Below each rotor of a drone, a pod open at the bottom houses a speed controller, and this lid closes it and carries the controller's heat into the rotor's downwash. From the rotor's axis the pod's rim is a 76 mm circle that flares, at a radius of 40 mm, towards a 33 mm wide neck and ends at x = -41 mm, where it is still 37.2 mm wide, with M3 threads at (±24,±24); the controller board has M3 holes at (4,±29.5), pins standing 1.4 mm out below it, and its hot transistors over an area of 18 x 40 mm centred at (11,0), whose heat leaves through the board's flat underside and a soft pad 1 mm thick. Rain that gets in must drain, and 1,600 are made a year.

Heat decides the material and the shape: 6061 conducts well, and milling gives lid, fins and supports in one piece, with no joint in the heat's way.

The lid is 1.6 mm thick and follows the pod's rim. Below it stand seven fins, 50 mm long, 3.5 mm high and 1.5 mm thick. They add 7 x 2 x 50 x 3.5 = 2,450 mm² of surface, about half the area of the round lid again. Gaps of 4.2 mm let air through and a common cutter in, and the fins stay clear of the corner screws.

Inside, a pedestal of 18 x 40 mm rises 2 mm under the transistors. Two bosses hold the board at 2.8 mm, so the pad is squeezed by 0.2 mm and touches all over, while the pins clear the lid by 1.4 mm. The bosses' M3 threads run through the lid too, which gives 4.4 mm of thread. A 3.4 mm hole at (-31,0) is the drain.

CAD program (build123d, mm):

```python
"""Pod cover. Heat sink of the speed controller; z = 0 lies on the pod's rim."""

from build123d import *

M3 = 3
M3_CLEAR = 3.4
POD_D, POD_FLARE, POD_FACE = 76, 40, -41
CLAMP_D = 33
EAR_X = (-76, -56.5)
COVER_SCREWS = [(sx * 24, sy * 24) for sx in (1, -1) for sy in (1, -1)]
COVER_T = 1.6
FINS = 7
FIN_T = 1.5
FIN_PITCH = 5.7
FIN_H = 3.5
FIN_L = 50
PEDESTAL, PEDESTAL_X, PAD_T, PAD_SQUEEZE = (18, 40, 2), 11, 1, 0.2  # under the transistors
ESC_LIFT = PEDESTAL[2] + PAD_T - PAD_SQUEEZE
ESC_HOLES = [(4, 29.5), (4, -29.5)]
DRAIN_AT = (-31, 0)
UP = (Align.CENTER, Align.CENTER, Align.MIN)
DOWN = (Align.CENTER, Align.CENTER, Align.MAX)


def pod_plan(inset=0):
    """The round pod, flaring into the neck."""
    with BuildSketch() as outline:
        Circle(POD_D / 2 - inset)
        with Locations((EAR_X[0], 0)):
            Rectangle(-EAR_X[0], CLAMP_D - 2 * inset, align=(Align.MIN, Align.CENTER))
        fillet([v for v in outline.vertices() if POD_FACE < v.X < 0], POD_FLARE + inset)
    return outline.sketch


def pod_body_plan():
    with BuildSketch() as outline:
        add(pod_plan())
        with Locations((POD_FACE, 0)):
            Rectangle(POD_D, POD_D, align=(Align.MAX, Align.CENTER), mode=Mode.SUBTRACT)
    return outline.sketch


with BuildPart() as cover:
    extrude(pod_body_plan(), -COVER_T)
    with BuildSketch(Plane.XY.offset(-COVER_T)):
        with GridLocations(0, FIN_PITCH, 1, FINS):
            SlotOverall(FIN_L, FIN_T)
    extrude(amount=-FIN_H)
    with BuildSketch():
        with Locations((PEDESTAL_X, 0)):
            RectangleRounded(*PEDESTAL[:2], 3)
    extrude(amount=PEDESTAL[2])
    with Locations(ESC_HOLES):
        Cylinder(3, ESC_LIFT, align=UP)
        Cylinder(M3 / 2, 4 * ESC_LIFT, mode=Mode.SUBTRACT)
    with Locations(COVER_SCREWS + [DRAIN_AT]):
        Cylinder(M3_CLEAR / 2, COVER_T, align=DOWN, mode=Mode.SUBTRACT)

result = cover.part
```
